This is the face of a small classroom robot, and it should be readable from the back row, in a strong red that needs no painting. One robot has one head, so 1,000 a year.

It hangs on a single M3 screw; use that axis as datum. Behind the head sits a 9 mm washer on the eye of a springy neck, and in front a 5.6 mm screw head. The nut, at 0.1 N·m, clamps with at most about 170 N. The neck's axis runs 3.4 mm to one side of the screw and 2.6 mm behind the head's back face. The head is set leaning 7° to the side away from the neck.

The neck bends if the head's weight puts more than 10 N·mm on it; stay well below that, since the robot shakes. Knocks reach 3 N. There are 62 mm of free height above the screw.

Colour without painting, and a face made only of outline and openings, point to laser-cut sheet. I use 3 mm red cast acrylic, coloured right through.

The head is 44 mm wide, 49 mm at the jaw, and reaches 60 mm above the screw. The eyes are holes of 12 and 9.5 mm and the mouth is a 32 × 3.5 mm slot, so the face shows by the light behind it. A parting and two uneven brows give it character.

It weighs 8 g, with its centre 27 mm above the screw. Leaning 7°, that centre lies about 8 mm from the neck's axis, so the neck carries 0.08 N × 8 mm, under 1 N·mm.

The tab round the screw is 11 mm wide and reaches 4.5 mm below the axis, so the whole washer has acrylic to bear on. The hole is 3.4 mm, clear of the thread. Under the screw head the clamping pressure is at most about 11 MPa. The outline's straight corners are rounded to 1 mm.

The part in build123d (millimetres):

```python
"""Head."""

from build123d import *

SHEET = 3  # thickness of the acrylic
HEAD_W = 44
JAW_W = 49
JAW_Z = 1
JAW_H = 11.5
NECK_W = 11
NECK_DROP = 4.5
BROWS = 60, 53.5  # tops of the left and the right half
BROW_ROUNDS = 7, 4
PARTING_W = 3.5
PARTING_X = 1
PARTING_Z = 47
EYE_Z = 37
EYES = (-10, 12), (11.5, 9.5)  # place and diameter
MOUTH_W = 32
MOUTH_H = 3.5
MOUTH_Z = 14
HEAD_ROUND = 1
SCREW_HOLE = 3.4  # ISO 273 medium clearance

with BuildPart() as head:
    with BuildSketch() as outline:
        with Locations((-HEAD_W / 2, JAW_Z)):
            Rectangle(HEAD_W, BROWS[1] - JAW_Z, align=Align.MIN)
            Rectangle(HEAD_W / 2 + PARTING_X - PARTING_W / 2, BROWS[0] - JAW_Z, align=Align.MIN)
        fillet(outline.vertices().group_by(Axis.X)[0].sort_by(Axis.Y)[-1], BROW_ROUNDS[0])
        fillet(outline.vertices().group_by(Axis.X)[-1].sort_by(Axis.Y)[-1], BROW_ROUNDS[1])
        with Locations((0, JAW_Z)):
            Rectangle(JAW_W, JAW_H, align=(Align.CENTER, Align.MIN))
        Rectangle(NECK_W, 2 * NECK_DROP)
        with Locations((PARTING_X, PARTING_Z)):
            Rectangle(PARTING_W, BROWS[0], align=(Align.CENTER, Align.MIN), mode=Mode.SUBTRACT)
        corners = [v for v in outline.vertices() if all(e.geom_type == GeomType.LINE for e in outline.edges() if e.distance_to(v) < 0.01)]
        fillet(corners, HEAD_ROUND)
        for x, d in EYES:
            with Locations((x, EYE_Z)):
                Circle(d / 2, mode=Mode.SUBTRACT)
        with Locations((0, MOUTH_Z)):
            Rectangle(MOUTH_W, MOUTH_H, mode=Mode.SUBTRACT)
        Circle(SCREW_HOLE / 2, mode=Mode.SUBTRACT)
    extrude(amount=SHEET)

result = head.part
```
